This is the outer shell of a water-driven hammer for sewers. It holds the motor cartridge and joins it to a counterweight. Stations run from its front face, in mm.

- Cartridge, from the front: thread M120 × 2 to 15, pilot 113.8 across to 27, body 112 to 239. Screw heads on radius 49.5 reach 245. A neck of 87.85, with an O-ring at 248 to 252, ends at 254; a cover 82 across follows to 260, and its rim and screw heads, within 76 across, to 265.
- Counterweight plug, from behind: nose 71.9 across from 272 with an O-ring, M80 × 2 from 286 to 302, pilot 83.9 from 306 to 313.
- Sled collar: bore 148, from 49 to 119. Eight M10 screws press inward at 64 and 104 and pass on 9 kN of recoil.
- Spent water, 100 l/min on average, flows forward outside the cartridge from 215 to 33.
- Behind the neck stand 100 bar, proved at 150. They push the cartridge forward with 61 kN.
- It lies in sewage. 40 a year.

Sewage and grit call for a stainless steel that can be hardened, so I turn the shell from hollow 420 bar, temper it to 34 HRC and brown it.

The bore is 114 mm. Round the 112 mm cartridge that leaves a 1 mm gap of 355 mm², which passes 100 l/min at 4.7 m/s. It runs to 246 mm, just past the screw heads, and steps down to 88 mm, where the neck's O-ring seals.

The outside is 134 mm. Two grooves, 3 mm deep, take the collar's screws, so their flanks and not friction carry the recoil. Under them 7 mm of wall remains, and 6.5 mm at the front thread's run-out: there, 61 kN on 2,604 mm² is 23 MPa.

Behind the seal the outside drops to 111 mm. The wall there is 11.5 mm, and 150 bar gives 15 × 44 / 11.5 = 57 MPa. Two blind holes, 6 mm deep, take a pin spanner.

The model, in CadQuery:

```python
"""Housing.

Stations in this program count from a point 123 mm ahead of the front face: take off 123 for those of the brief.
The solid itself has its front face at Z = 0, with Z toward the counterweight.
"""

import cadquery as cq

RELIEF = 4  # run-out of a thread of 2 mm pitch
SET_PITCH = 40
SET_GROOVE_W, SET_GROOVE_DEPTH = 10.5, 3  # the set screws stand in these grooves, whose flanks take the recoil

HOUSING_D = 134
BODY_D = 111
FRONT_COLLAR_X = 207
HOUSING_X = 123
STEP_X = 378
WEIGHT_X = 436
STEP_FILLET, SPANNER_HOLE_D, SPANNER_HOLE_DEPTH = 2, 6, 6
HOUSING_HOLE = (393, 48)  # station and angle of the pin-spanner holes
BORE_D = 114
CYLINDER_THREAD = 120
CYLINDER_THREAD_L = 15
VALVE_X = 318
VALVE_L = 51
VALVE_ROOM_D = 88
VALVE_ROOM_END_X = 390
COVER_X = VALVE_X + VALVE_L
JOINT_THREAD, JOINT_L, JOINT_PILOT_D, JOINT_PILOT_L = 80, 41, 84, 7
JOINT_NOSE_D, JOINT_NOSE_L = 72, 14  # the O-ring lies ahead of the thread, and keeps it dry

# The threaded socket for the counterweight's plug
PILOT_X = WEIGHT_X - JOINT_PILOT_L - 1
LAND_X = WEIGHT_X - JOINT_L + JOINT_NOSE_L - 3
NOSE_END_X = WEIGHT_X - JOINT_L - 2

CYLINDER_PILOT_X = HOUSING_X + CYLINDER_THREAD_L
BORE_X = CYLINDER_PILOT_X + RELIEF + 1


def half_section():
    """A plane for turned profiles, drawn as (radius, station)."""
    return cq.Workplane("XZ", origin=(0, 0, -HOUSING_X))


outside = (
    half_section()
    .moveTo(0, HOUSING_X)
    .lineTo(HOUSING_D / 2 - 1.5, HOUSING_X)
    .lineTo(HOUSING_D / 2, HOUSING_X + 1.5)
    .lineTo(HOUSING_D / 2, STEP_X - 1.5)
    .lineTo(HOUSING_D / 2 - 1.5, STEP_X)
    .lineTo(BODY_D / 2 + STEP_FILLET, STEP_X)
    .tangentArcPoint((BODY_D / 2, STEP_X + STEP_FILLET), relative=False)
    .lineTo(BODY_D / 2, WEIGHT_X - 1)
    .lineTo(BODY_D / 2 - 1, WEIGHT_X)
    .lineTo(0, WEIGHT_X)
    .close()
    .revolve(360, (0, 0, 0), (0, 1, 0))
)

bore = (
    half_section()
    .polyline([
        (0, HOUSING_X),
        # cylinder thread and its relief
        (CYLINDER_THREAD / 2 + 0.3, HOUSING_X),
        (CYLINDER_THREAD / 2, HOUSING_X + 0.3),
        (CYLINDER_THREAD / 2, BORE_X - RELIEF),
        ((CYLINDER_THREAD + 1) / 2, BORE_X - RELIEF),
        ((CYLINDER_THREAD + 1) / 2, BORE_X),
        # main bore
        (BORE_D / 2 + 1, BORE_X),
        (BORE_D / 2, BORE_X + 1),
        (BORE_D / 2, COVER_X - 1.5),
        (BORE_D / 2 - 1.5, COVER_X),
        # valve room
        (VALVE_ROOM_D / 2 + 1, COVER_X),
        (VALVE_ROOM_D / 2, COVER_X + 1),
        (VALVE_ROOM_D / 2, VALVE_ROOM_END_X),
        # socket: nose, relief, thread and pilot
        (JOINT_NOSE_D / 2, NOSE_END_X),
        (JOINT_NOSE_D / 2, LAND_X - 1.5),
        (JOINT_NOSE_D / 2 + 1.5, LAND_X),
        ((JOINT_THREAD + 1) / 2, LAND_X),
        ((JOINT_THREAD + 1) / 2, LAND_X + RELIEF),
        (JOINT_THREAD / 2, LAND_X + RELIEF),
        (JOINT_THREAD / 2, PILOT_X - 0.3),
        (JOINT_THREAD / 2 + 0.3, PILOT_X),
        (JOINT_PILOT_D / 2, PILOT_X),
        (JOINT_PILOT_D / 2, WEIGHT_X - 1),
        (JOINT_PILOT_D / 2 + 1, WEIGHT_X),
        (0, WEIGHT_X),
    ])
    .close()
    .revolve(360, (0, 0, 0), (0, 1, 0))
)

housing = outside.cut(bore)

for side in (-1, 1):
    x = FRONT_COLLAR_X + side * SET_PITCH / 2
    groove = (
        cq.Workplane("XY", origin=(0, 0, x - SET_GROOVE_W / 2 - HOUSING_X))
        .circle(HOUSING_D / 2 + 1)
        .circle(HOUSING_D / 2 - SET_GROOVE_DEPTH)
        .extrude(SET_GROOVE_W)
    )
    housing = housing.cut(groove)

hole_x, hole_angle = HOUSING_HOLE
spanner_hole = (
    cq.Workplane("YZ", origin=(BODY_D / 2 - SPANNER_HOLE_DEPTH, 0, hole_x - HOUSING_X))
    .circle(SPANNER_HOLE_D / 2)
    .extrude(SPANNER_HOLE_DEPTH)
)
for turn in (0, 180):
    housing = housing.cut(spanner_hole.rotate((0, 0, 0), (0, 0, 1), hole_angle + turn))

result = housing
```
